- Fixed tube on a robot's hull: a drive shaft turns inside it, and a sprung arm swings on its outside.
- Datum: the hull wall's outer face; distances run outward in mm.
- Mounting: a 70 bore, free to 9.5 behind the wall, and eight M8 screws on an 85 circle.
- Shaft: 6005 bearings (25 x 47 x 12) at -2 to 10 and 149 to 161. Its 30 mm body needs a 30 x 42 x 7 lip seal behind the inner bearing.
- Arm: two dry bushes, 55 bore, at 33 to 43 and 147 to 157, with 2.5 flanges on their outer sides, and a 55 x 68 x 1 thrust washer outside the outer one. It must not slide off.
- A track passes over: its teeth come within 26.9 of the axis, 23 to 46 either side of a plane at 95.
- Load: 3.8 kN chain pull on the shaft at 191.
- Mud, water. 400 a year.

The track's teeth decide the shape. Two 55 mm journals carry the arm, but between them the tube is waisted to 42 mm over 90 mm. That leaves 5.9 mm under the teeth, and 3.5 mm where their outer corners pass the 45-degree cones.

The bore there is 33 mm, so the wall is 4.5 mm. Chain pull puts 4.7 kN on the outer bearing, 105 mm from the waist's inner end: 490 N m on 4,500 mm³, or 109 MPa. That ignores the arm, which pushes back, and is still well under half of C45's yield.

Everything is round about one axis, so it is turned from bar and then drilled. Nickel plating keeps rust off the journals. A 66 mm neck stops the arm inward; a groove takes a circlip outside it. A pilot 8 mm long and a 100 x 9 mm flange locate and hold the housing. The seal's seat lies directly behind the inner bearing.

CAD program (CadQuery, mm):

```python
"""Pivot housing. Carries the drive shaft inside and the rear arm outside, with a waist for the track's teeth. z = 0 is the hull's wall"""

import math
import cadquery as cq

HEAVY = 10
CLEAR = {3: 3.4, 4: 4.5, 5: 5.5, 6: 6.6, 8: 9, 12: 12.5, 16: 16.5}
PLAY = 0.2  # end play of a pivot, each side
HULL_X = 170
TRACK_X = 265
B6005 = (25, 47, 12)
REAR_ARM_IN = 52
REAR_ARM_OUT = REAR_ARM_IN + HEAVY
REAR_BUSH, THRUST_WASHER = (55, 60, 12.5, 70, 2.5), (55, 68, 1)
FLANGE_D, FLANGE_T, FLANGE_CIRCLE, PILOT_D, PILOT_L = 100, 9, 85, 70, 8  # to the hull's bore and screws
CLIP_55 = (52, 2.15)
HOUSING_BORE, HOUSING_END_X, HOUSING_BEARINGS_X = 33, 336, (168, 319)
WAIST_D, WAIST_HALF, NECK_D = 42, 45, 66
SHAFT_SEAL, SHOULDER_D = (30, 42, 7), 42  # ISO 6194
SEAL_X = HOUSING_BEARINGS_X[0] + B6005[2] + 1
CIRCLIP_X = TRACK_X + REAR_ARM_OUT + REAR_BUSH[4] + PLAY + THRUST_WASHER[2]
WAIST_SLOPE = (REAR_BUSH[0] - WAIST_D) / 2  # each end of the waist rises to its journal at 45 degrees


def rims(part, diameter, *levels):
    """The circular edges of that diameter about the z axis, at those levels."""
    return [e for e in part.edges("%CIRCLE").vals()
            if abs(2 * e.radius() - diameter) < 0.01 and math.hypot(e.Center().x, e.Center().y) < 0.01 and any(abs(e.Center().z - z) < 0.01 for z in levels)]


neck, end, groove = TRACK_X - REAR_ARM_OUT - REAR_BUSH[4] - PLAY - HULL_X, HOUSING_END_X - HULL_X, CIRCLIP_X - HULL_X
pilot, journal, seat = PILOT_D - 0.04, REAR_BUSH[0] - 0.08, B6005[1]
inner, outer = HOUSING_BEARINGS_X[0] + B6005[2] + PLAY - HULL_X, HOUSING_BEARINGS_X[1] - HULL_X
seal, waist = SEAL_X + SHAFT_SEAL[2] - HULL_X, [TRACK_X + k * WAIST_HALF - HULL_X for k in (-1, 1)]

housing = (
    cq.Workplane("XZ")
    .polyline([(seat / 2, -PILOT_L), (pilot / 2, -PILOT_L), (pilot / 2, 0), (FLANGE_D / 2, 0), (FLANGE_D / 2, FLANGE_T), (NECK_D / 2, FLANGE_T),
               (NECK_D / 2, neck), (journal / 2, neck), (journal / 2, waist[0] - WAIST_SLOPE), (WAIST_D / 2, waist[0]), (WAIST_D / 2, waist[1]),
               (journal / 2, waist[1] + WAIST_SLOPE), (journal / 2, end), (seat / 2, end), (seat / 2, outer), (SHOULDER_D / 2, outer),
               (SHOULDER_D / 2, outer - 1), (HOUSING_BORE / 2, outer - 1), (HOUSING_BORE / 2, seal), (SHAFT_SEAL[1] / 2, seal), (SHAFT_SEAL[1] / 2, inner), (seat / 2, inner)])
    .close()
    .revolve(360, (0, 0, 0), (0, 1, 0))
)
housing = housing.newObject(rims(housing, WAIST_D, *waist)).fillet(4)
housing = housing.newObject(
    rims(housing, pilot, -PILOT_L) + rims(housing, seat, -PILOT_L, end) + rims(housing, journal, end) + rims(housing, FLANGE_D, 0, FLANGE_T)
).chamfer(0.8)

clip_groove = cq.Workplane("XY", origin=(0, 0, groove)).circle((journal + 1) / 2).circle(CLIP_55[0] / 2).extrude(CLIP_55[1])
screw_holes = cq.Workplane("XY").polarArray(FLANGE_CIRCLE / 2, 0, 360, 8).circle(CLEAR[8] / 2).extrude(FLANGE_T)

result = housing.cut(clip_groove).cut(screw_holes)
```
